A sliding pole holds a 25 kg sonar under a survey boat; its lift works inside it. 20 a year. Datum: x aft from the pole's axis, z up from its lower end, in mm.
- Cap at z 1,618 and sonar flange at z 0: M8 screws at (-60, ±56) and (12, ±69).
- Two guides, openings 234 × 174, centred at z 788 and 1,018 when down. Pads bear on round ends of radius 65 centred at x ±45. Travel 500; it must not turn.
- Lift: screw at x 68, drive block 58 × 98. A fixed arm 20 wide reaches the nut from aft.
- Sonar lead, 8 mm, kept apart from the lift until z 1,593, where it crosses aft. A 20 mm conduit stands beside the screw.
- Flat front at x -113: 8 mm lock pin at z 901 and 401; bracket on M6 at z 1,550 and 1,572.
- Magnets, 10 × 3, aft: z 855 starboard, 355 port.
- Drag 730 N at z 107; salt water.

One section runs the full 1,618 mm, so an extrusion in 6063, sawn and anodised, gives nearly every feature at once. The 220 × 160 mm oval fits the guides with 7 mm to spare, or 2 mm at the corners of its front track, and cannot turn in them.

A 6 mm web splits it. The aft chamber, with 6 mm walls, holds the lift and has a 24 mm slot for the fixed arm, 2 mm clear each side. A slotted tube twists easily, so the front chamber stays closed, with 4 mm walls, and carries the sonar lead. A lip in the aft chamber holds the conduit.

Drag at 0.68 m below the lower guide bends the pole by 500 N m, less than 5 MPa.

Four bores run through the section and are tapped M8, 24 mm deep, at both ends. The front has a 40 mm flat track for lock pin and bracket, with a drain hole 10 mm above the bottom. A 16 mm hole lets the lead through the web.

The part in FreeCAD (millimetres):

```python
"""Pole. Its lower end, the brief's z 0, is drawn at z = 185."""

import math
import FreeCAD as App
import Part
from FreeCAD import Vector

SIDES = (-1, 1)  # port, starboard
AFT = Vector(1, 0, 0)
AHEAD = Vector(-1, 0, 0)
UP = Vector(0, 0, 1)
DOWN = Vector(0, 0, -1)
POLE_LOW = 185
POLE_TOP = 1803
POLE_WALL = 4
OVAL_END_R, OVAL_SIDE_R, OVAL_END, OVAL_SIDE = 65, 140, 45, 60
TRACK_W, TRACK_X = 40, -113
POLE_WEB, POLE_AFT_WALL, POLE_SLOT, POLE_THREAD = 15, 6, 24, 24
POLE_PORTS = [(x, s * y) for x, y in ((-60, 56), (12, 69)) for s in SIDES]
PORT_R = 8
FILLET = 2
STROKE = 500
LOCK_Z = 1086
SWITCH_Y = 20
SWITCH_Z = 1040
MAGNET = (10, 3)
ARM_Z = 1768
WEB_HOLE_Z = 1778
CONDUIT = (20, 1.5)


def toward(centre, point, radius):
    """The point at a radius from the centre, on the way to another point."""
    return centre + (point - centre).normalize() * radius


def meet(a, a_radius, b, b_radius, side):
    """Where two circles meet, to the left (1) or right (-1) of the way from a to b."""
    apart = (b - a).Length
    along = (a_radius ** 2 - b_radius ** 2 + apart ** 2) / (2 * apart)
    across = side * math.sqrt(a_radius ** 2 - along ** 2)
    way = (b - a).normalize()
    return a + way * along + Vector(-way.y, way.x, 0) * across


def arc(centre, start, end, far=False):
    """The shorter arc about a centre, or the one round its far side."""
    radius = (start - centre).Length
    middle = toward(centre, (start + end) * 0.5, -radius if far else radius)
    return Part.Arc(start, middle, end).toShape()


def prism(edges):
    """A closed outline, drawn out over the pole's length."""
    face = Part.Face(Part.Wire(Part.sortEdges(edges)[0]))
    face.translate(Vector(0, 0, POLE_LOW))
    return face.extrude(Vector(0, 0, POLE_TOP - POLE_LOW))


def drill(places, diameter, depth=30, above=0):
    """Holes that go down against each place's normal."""
    return [Part.makeCylinder(diameter / 2, depth + above, at + normal * above, normal * -1) for at, normal in places]


def oval_corner(out, sx, sy):
    """Where an end arc of the oval runs into a side arc."""
    end, apart = OVAL_END_R + out, OVAL_SIDE_R - OVAL_END_R
    return Vector(sx * OVAL_END * (1 + end / apart), sy * OVAL_SIDE * end / apart, 0)


def oval_end(out, s):
    return arc(Vector(s * OVAL_END, 0, 0), oval_corner(out, s, -1), oval_corner(out, s, 1))


def pole_outline():
    """With the flat track on its front."""
    edges = []
    for s in SIDES:
        edges.append(oval_end(0, s))
        edges.append(arc(Vector(0, -s * OVAL_SIDE, 0), oval_corner(0, 1, s), oval_corner(0, -1, s)))
    track = Part.makeBox(20, TRACK_W, POLE_TOP - POLE_LOW, Vector(TRACK_X, -TRACK_W / 2, POLE_LOW))
    corners = [e for e in track.Edges if e.BoundBox.ZLength > 1 and e.BoundBox.YLength < 1 and e.BoundBox.XMax < TRACK_X + 1]
    return prism(edges).fuse(track.makeFillet(5, corners)).removeSplitter()


CONDUIT_SEAT = CONDUIT[0] / 2 + 0.1
CONDUIT_X = POLE_WEB + POLE_AFT_WALL + CONDUIT_SEAT
CONDUIT_Y = OVAL_SIDE - math.sqrt((OVAL_SIDE_R - POLE_AFT_WALL - CONDUIT_SEAT) ** 2 - CONDUIT_X ** 2)


def front_chamber():
    """The closed front chamber, with the bosses of the end screws in its walls."""
    radius = OVAL_SIDE_R - POLE_WALL
    edges, web = [oval_end(-POLE_WALL, -1)], []
    for s in SIDES:
        centre = Vector(0, -s * OVAL_SIDE, 0)
        fore, mid = [Vector(x, y, 0) for x, y in POLE_PORTS if y * s > 0]
        start = Vector(POLE_WEB, mid.y - s * math.sqrt(PORT_R ** 2 - (POLE_WEB - mid.x) ** 2), 0)
        web.append(start)
        # fillets between the bosses and the wall, from the web forward
        bosses = (mid, fore, fore)
        fillets = [meet(centre, radius - FILLET, boss, PORT_R + FILLET, side)
                   for boss, side in zip(bosses, (s, -s, s))]
        on_boss = [toward(boss, f, PORT_R) for boss, f in zip(bosses, fillets)]
        on_wall = [toward(centre, f, radius) for f in fillets]
        edges += [arc(f, a, b) for f, a, b in zip(fillets, on_boss, on_wall)]
        edges += [
            arc(mid, start, on_boss[0]),
            arc(centre, on_wall[0], on_wall[1]),
            arc(fore, on_boss[1], on_boss[2], far=True),
            arc(centre, on_wall[2], oval_corner(-POLE_WALL, -1, s)),
        ]
    edges.append(Part.makeLine(web[0], web[1]))
    return prism(edges)


def aft_chamber():
    """A stouter aft chamber for the lift; a lip in its port corner holds the conduit."""
    radius = OVAL_SIDE_R - POLE_AFT_WALL
    x = POLE_WEB + POLE_AFT_WALL
    edges, web, wall = [oval_end(-POLE_AFT_WALL, 1)], [], []
    for s in SIDES:
        centre = Vector(0, -s * OVAL_SIDE, 0)
        y = s * (math.sqrt((radius - FILLET) ** 2 - (x + FILLET) ** 2) - OVAL_SIDE)
        corner = Vector(x + FILLET, y, 0)
        web.append(Vector(x, y, 0))
        wall.append(toward(centre, corner, radius))
        edges.append(arc(corner, web[-1], wall[-1]))
    edges.append(Part.makeLine(web[0], web[1]))
    edges.append(arc(Vector(0, -OVAL_SIDE, 0), wall[1], oval_corner(-POLE_AFT_WALL, 1, 1)))

    # the port wall, with the lip
    centre = Vector(0, OVAL_SIDE, 0)
    conduit = Vector(CONDUIT_X, CONDUIT_Y, 0)
    left, right = CONDUIT_X + 8, CONDUIT_X + 14
    low, top = CONDUIT_Y - 10, CONDUIT_Y + 6
    low_corner = Vector(left + 2, low + 2, 0)
    tip_corner = Vector(left + 2, top - 2, 0)
    top_corner = Vector(right - 2, top - 2, 0)
    foot = meet(centre, radius, low_corner, 2, -1)
    low_end = Vector(left, low + 2, 0)
    seat = Vector(left, CONDUIT_Y - math.sqrt(CONDUIT_SEAT ** 2 - (left - CONDUIT_X) ** 2), 0)
    tip = meet(conduit, CONDUIT_SEAT, tip_corner, 2, 1)
    top_left = Vector(left + 2, top, 0)
    top_right = Vector(right - 2, top, 0)
    right_top = Vector(right, top - 2, 0)
    root = Vector(right + FILLET, OVAL_SIDE - math.sqrt((radius - FILLET) ** 2 - (right + FILLET) ** 2), 0)
    right_low = Vector(right, root.y, 0)
    root_end = toward(centre, root, radius)
    edges += [
        arc(centre, wall[0], foot),
        arc(low_corner, foot, low_end),
        Part.makeLine(low_end, seat),
        arc(conduit, seat, tip),
        arc(tip_corner, tip, top_left),
        Part.makeLine(top_left, top_right),
        arc(top_corner, top_right, right_top),
        Part.makeLine(right_top, right_low),
        arc(root, right_low, root_end),
        arc(centre, root_end, oval_corner(-POLE_AFT_WALL, 1, -1)),
    ]
    return prism(edges)


WEB_HOLE = (Vector(POLE_WEB + POLE_AFT_WALL, 0, WEB_HOLE_Z), AFT)  # drilled through the slot
ARM_SCREWS = [(Vector(TRACK_X, 0, ARM_Z - z), AHEAD) for z in (11, 33)]
POLE_ENDS = [(Vector(x, y, z), normal) for z, normal in ((POLE_TOP, UP), (POLE_LOW, DOWN)) for x, y in POLE_PORTS]
TRACK_HOLES = [(Vector(TRACK_X, 0, z), AHEAD) for z in (LOCK_Z, LOCK_Z - STROKE, POLE_LOW + 10)]  # two for the lock pin, and a drain
SWITCH_FACE = math.sqrt(OVAL_END_R ** 2 - SWITCH_Y ** 2)  # each limit switch finds its own magnet: to starboard when the pole is down, to port when it is up
SWITCH_MARKS = [(Vector(OVAL_END + SWITCH_FACE, y, z), Vector(SWITCH_FACE, y, 0).normalize())
                for y, z in ((SWITCH_Y, SWITCH_Z), (-SWITCH_Y, SWITCH_Z - STROKE))]

length = POLE_TOP - POLE_LOW
slot = Part.makeBox(20, POLE_SLOT, length, Vector(OVAL_END + OVAL_END_R - 10, -POLE_SLOT / 2, POLE_LOW))
ports = [Part.makeCylinder(3.4, length, Vector(x, y, POLE_LOW)) for x, y in POLE_PORTS]

pole = pole_outline().cut(front_chamber()).cut(aft_chamber()).cut(slot)
pole = pole.cut(ports)
pole = pole.cut(drill(POLE_ENDS, 8, POLE_THREAD))
pole = pole.cut(drill(TRACK_HOLES, 8.5, 10))
pole = pole.cut(drill(ARM_SCREWS, 6, 10))
pole = pole.cut(drill(SWITCH_MARKS, MAGNET[0] + 0.1, POLE_AFT_WALL + 2, above=1))
pole = pole.cut(drill([WEB_HOLE], 16, POLE_AFT_WALL))

result = pole.removeSplitter()
Part.show(result)
```
